- Job: the fixed foot of a six-axis robot arm. It holds the first joint's drive and takes in the cables.
- Datum: underside of the foot, on the upright axis.
- Below: four M10 bolts on a 170 mm square.
- Gear unit: flange 148 mm across, seated 171 mm up; spigot 114 mm; twelve M6 on 135 mm; one 4 mm dowel on that circle. Its 110 mm motor hangs down to 34 mm.
- Above: a column disc of 100 mm radius turns 209 mm up. A face seal of 186 mm bore stands under it.
- Stop pin: 17 mm shank, 50 mm long, its step 174 mm up, 83 mm from the axis, 60° to the right of straight back. It takes the drive's 6.3 kN. Struck at speed, it bends over its step at 13 to 17 kN, and its socket must outlast that.
- Rear: a connector plate, 116 wide and 156 high, centred 98 mm up on a face 205 mm behind the axis. Eight M4 hold it: three down each side, 52 mm from its centre line and 55 mm apart, and two on that line, 72 mm above and below its middle. An M4 earth screw sits on the same face, 7 mm up and 30 mm to the left.
- Floor plate under the motor: 146 mm across, 3 mm thick, on six M4 on 131 mm.
- Mastering: a gauge with two pins joins base and column at the first joint's zero. Its 3 mm hole in the base is 201 mm up, 62° to the right of straight ahead.
- Joint peaks: 520 N m turning and 520 N m tilting. Sealed to IP65.
- 1,500 a year.

The base is a hollow barrel with a box on its back, open below, above and behind. A sand core forms that room, so I cast it in A356 in a gravity die, heat-treat it and mill its seats and joint faces.

The barrel's wall is 6 mm or a little more. The gear unit sits on a 14 mm web, which gives its M6 screws full thread. Turning at 520 N m, each of the twelve carries 520 / 0.0675 / 12 = 640 N across. Tilting at 520 N m pulls the worst one with 4 × 520 / 0.135 / 12 = 1,280 N. Tightened to about 9 kN each, they hold both.

The foot is 208 mm square and 20 mm thick, so the bolt heads clear the barrel. The stop pin gets a 32 mm boss, which leaves 7.5 mm of wall round its shank. Only in the top 3 mm does the gear unit's recess cut 1.5 mm into the socket, on the side towards the axis, where the stop doesn't push. When the pin bends, its shank presses on the socket with 170 MPa at most, under the heat-treated casting's yield of about 185 MPa.

An O-ring groove under the foot, a recessed floor plate and a flat gasket face at the rear close the room. Outer flanks have 1 to 2° of draft.

CAD program (CadQuery, mm):

```python
"""Base."""

import math
import cadquery as cq


def top(z):
    return cq.Plane((0, 0, z), (1, 0, 0), (0, 0, 1))


def under(z):
    return cq.Plane((0, 0, z), (1, 0, 0), (0, 0, -1))


def polar(r, angle):
    return r * math.cos(math.radians(angle)), r * math.sin(math.radians(angle))


def circle_of(pcd, count, start=0):
    return [polar(pcd / 2, start + 360 * k / count) for k in range(count)]


def both(*spots):
    """Each spot, and its mirror image across the first axis."""
    return [(u, s * v) for u, v in spots for s in (1, -1)]


def rise(length, degrees):
    return length * math.tan(math.radians(degrees))


def slab(back, front, half, r, low, high, inset):
    """A block with rounded corners, from back to front along x, whose flanks lean in by inset at the top."""
    outline = cq.Sketch().rect(front - back, 2 * half).vertices().fillet(r)
    return (
        cq.Workplane("XY", origin=((back + front) / 2, 0, low))
        .placeSketch(outline)
        .extrude(high - low, taper=math.degrees(math.atan2(inset, high - low)))
    )


def spun(corners):
    """A solid of revolution about z, from corners (radius, z) or (radius, z, edge radius)."""
    points = [c[:2] for c in corners]
    profile = cq.Sketch().polygon([*points, points[0]])
    for r, z, *edge in corners:
        if edge:
            corner = cq.selectors.NearestToPointSelector((r, z, 0))
            profile = profile.reset().vertices(corner).fillet(edge[0])
    return cq.Workplane("XZ").placeSketch(profile.reset()).revolve(360, (0, 0), (0, 1))


PITCH = {4: 0.7, 6: 1}
CLEAR = {10: 11}
LEAD_IN = 0.5
TIGHT = 0.02
CENTRE = [(0, 0)]
PRESS_POINT = 31  # of the drills that go through a jig
TRACK_W = 4


def sunk(face, spots, wall):
    """A round cutter at each spot of a face, from the corners of its wall."""
    tool = spun([(0, 0), *wall]).val()
    return cq.Workplane(face).pushPoints(spots).eachpoint(lambda loc: tool.moved(loc), True)


def pocket(face, spots, d, depth):
    return cq.Workplane(face).pushPoints(spots).circle(d / 2).extrude(-depth)


def drilled(face, spots, d, depth, point=20):
    """point: slope of the drill's tip"""
    return sunk(face, spots, [(d / 2, 0), (d / 2, -depth), (0, -depth - rise(d / 2, point))])


def stepped(face, spots, d, depth, drill, deep):
    """A hole with the end of its pilot drill below it."""
    wall = [(d / 2, 0), (d / 2, -depth), (drill / 2, -depth), (drill / 2, -deep), (0, -deep - rise(drill / 2, 20))]
    return sunk(face, spots, wall)


def tapped(face, spots, d, depth):
    """drilled three pitches deeper"""
    return stepped(face, spots, d, depth, round(d - PITCH[d] + 0.01, 1), depth + 3 * PITCH[d])


def reamed(face, spots, d, depth):
    """drilled 2 deeper"""
    return stepped(face, spots, d, depth, round(d - 0.2, 1), depth + 2)


GEAR_SEAT, GEAR_FLANGE_D, GEAR_SPIGOT = 40, 148, 114
GEAR_PCD, GEAR_SCREWS = 135, 12
DOWEL_D, DOWEL_LENGTH, DOWEL_PROUD = 4, 10, 4
PILOT = 2  # an output stands this deep in its link
GAUGE_D, GAUGE_DEEP = 3, 2

WALL = 6  # of the large castings
DRAFT = 2  # of cast and moulded flanks
STOCK = 1.5  # on faces that are milled
FOOT, FOOT_T, FOOT_R, FOOT_BOLTS = 208, 20, 14, 170
BASE_H, BASE_R = 207, 99
BOX_BACK, BOX_HALF, BOX_H, BOX_R = -212, 74, 194, 16

DISC_Z = 209
A1_OUT = DISC_Z + PILOT  # height of A1's output face
DECK = A1_OUT - GEAR_SEAT
FLOOR_D = 146
FLOOR_HOLE = 116
FLOOR_SCREWS = circle_of(131, 6)
FOOT_SEAL = 155
FOOT_GROOVE = 2.3
FLOOR_AT = 6
FOOT_SPOTS = both((FOOT_BOLTS / 2, FOOT_BOLTS / 2), (-FOOT_BOLTS / 2, FOOT_BOLTS / 2))
FOOT_SEAT = FOOT_T - 1
WEB = 14  # under the flanges of the gear units
PLATE_X = BOX_BACK + 7
PLATE_FACE = cq.Plane((PLATE_X, 0, 98), (0, -1, 0), (-1, 0, 0))
PLATE_W, PLATE_H, PLATE_R = 116, 156, 20
PLATE_RIM = 12
PLATE_SCREWS = both((52, 55), (-52, 55), (0, 72)) + [(52, 0), (-52, 0)]
A1_STOP = 83
A1_STOP_WAY = 60
STOP_SHANK = (17, 50)
STOP_STEP = DECK + 3
STOP_SPOT = polar(A1_STOP, 180 + A1_STOP_WAY)
BASE_EARTH, A1_GAUGE = (-30, -91), -62


def base_skin():
    half = FOOT / 2
    foot = slab(-half, half, half, FOOT_R, 0, FOOT_T, rise(FOOT_T, DRAFT)).faces(">Z").edges().fillet(3)
    blend = spun([
        (0, FOOT_T - 4),
        (half + 5, FOOT_T - 4),
        (half + 5, FOOT_T + 0.3),
        (half - 2.2, FOOT_T + 0.8, 6),
        (half - 2.6, FOOT_T + 9),
        (0, FOOT_T + 9),
    ])
    blend = blend.intersect(slab(1 - half, half - 1, half - 1, FOOT_R - 1, FOOT_T - 5, FOOT_T + 10, 1.6))
    barrel = spun([(0, 1), (half - 1.5, 1), (BASE_R, BASE_H), (0, BASE_H)])
    box = slab(BOX_BACK, -40 + BOX_R, BOX_HALF, BOX_R, 0, BOX_H, rise(BOX_H, 1.5)).faces(">Z").edges().fillet(8)
    return foot.union(barrel).union(blend).union(box)


def base_core():
    r, hole, bore = BASE_R - WALL, FLOOR_HOLE / 2, GEAR_SPIGOT / 2 - 2
    barrel = spun([
        (0, -22),
        (hole - 2, -22),
        (hole, -2),
        (hole, 15, 2),
        (r + 2.5, 15, 6),
        (r + 0.5, DECK - WEB, 6),
        (bore, DECK - WEB, 3),
        (bore, DECK + STOCK),
        (r, DECK + STOCK, 5),
        (r, BASE_H + 2),
        (r - 2, BASE_H + 25),
        (0, BASE_H + 25),
    ])
    box = slab(PLATE_X + 8, -100, BOX_HALF - WALL, 10, 8, BOX_H - WALL, 4).faces("|Z").edges().fillet(5)
    way = slab(-154, -36, 64, 14, 14, DECK - WEB - 1, 1).faces("|Z").edges().fillet(5)
    opening = (
        cq.Sketch()
        .rect(PLATE_W - 2 * PLATE_RIM, PLATE_H - 2 * PLATE_RIM)
        .vertices()
        .fillet(PLATE_R - PLATE_RIM)
    )
    window = cq.Workplane(PLATE_FACE).workplane(offset=-16).placeSketch(opening).extrude(19)
    core = barrel.union(box).union(way).union(window)
    for d, low, high in (
        (STOP_SHANK[0] + 15, STOP_STEP - STOP_SHANK[1] - 1, DECK),
        (STOP_SHANK[0] + 12, DECK, STOP_STEP),
    ):
        core = core.cut(pocket(top(high), [STOP_SPOT], d, high - low))
    return core


base = base_skin()
base = base.cut(cq.Workplane("XY").box(50, 400, 500).translate((PLATE_X - 25, 0, 100)))
base = base.cut(base_core())

# floor plate recess
base = base.cut(pocket(under(0), CENTRE, FLOOR_D + 1, FLOOR_AT))

# groove for the foot's O-ring
base = base.cut(
    cq.Workplane("XY").circle(FOOT_SEAL / 2 + TRACK_W).circle(FOOT_SEAL / 2).extrude(FOOT_GROOVE)
)

# floor plate screws
base = base.cut(tapped(under(FLOOR_AT), FLOOR_SCREWS, 4, 11))

# gear seat
base = base.cut(pocket(top(DECK + 3), CENTRE, GEAR_FLANGE_D + 4, 3))

# gear bore: H7, with a lead-in
r = GEAR_SPIGOT / 2
base = base.cut(sunk(top(DECK), CENTRE, [(r + LEAD_IN, 0), (r, -LEAD_IN), (r, -22), (0, -22)]))

# gear screws
base = base.cut(tapped(top(DECK), circle_of(GEAR_PCD, GEAR_SCREWS, 180 / GEAR_SCREWS), 6, WEB + 3))

# dowel
base = base.cut(reamed(top(DECK), [(GEAR_PCD / 2, 0)], DOWEL_D - TIGHT, DOWEL_LENGTH - DOWEL_PROUD))

# stop pin and its seat
base = base.cut(pocket(top(STOP_STEP + 4), [STOP_SPOT], STOP_SHANK[0] + 2, 4))
base = base.cut(reamed(top(STOP_STEP), [STOP_SPOT], STOP_SHANK[0] - TIGHT, STOP_SHANK[1]))

# foot bolts and their seats
base = base.cut(drilled(under(0), FOOT_SPOTS, CLEAR[10], FOOT_T + 1))
base = base.cut(pocket(top(FOOT_T + 1), FOOT_SPOTS, 21, FOOT_T + 1 - FOOT_SEAT))

# plate screws
base = base.cut(tapped(PLATE_FACE, PLATE_SCREWS, 4, 15))

# earth screw
base = base.cut(tapped(PLATE_FACE, [BASE_EARTH], 4, 6))

# gauge hole
gauge_face = cq.Plane((*polar(BASE_R + 1, A1_GAUGE), BASE_H - 6), (0, 0, 1), (*polar(1, A1_GAUGE), 0))
base = base.cut(drilled(gauge_face, CENTRE, GAUGE_D, GAUGE_DEEP + 1, PRESS_POINT))

result = base
```
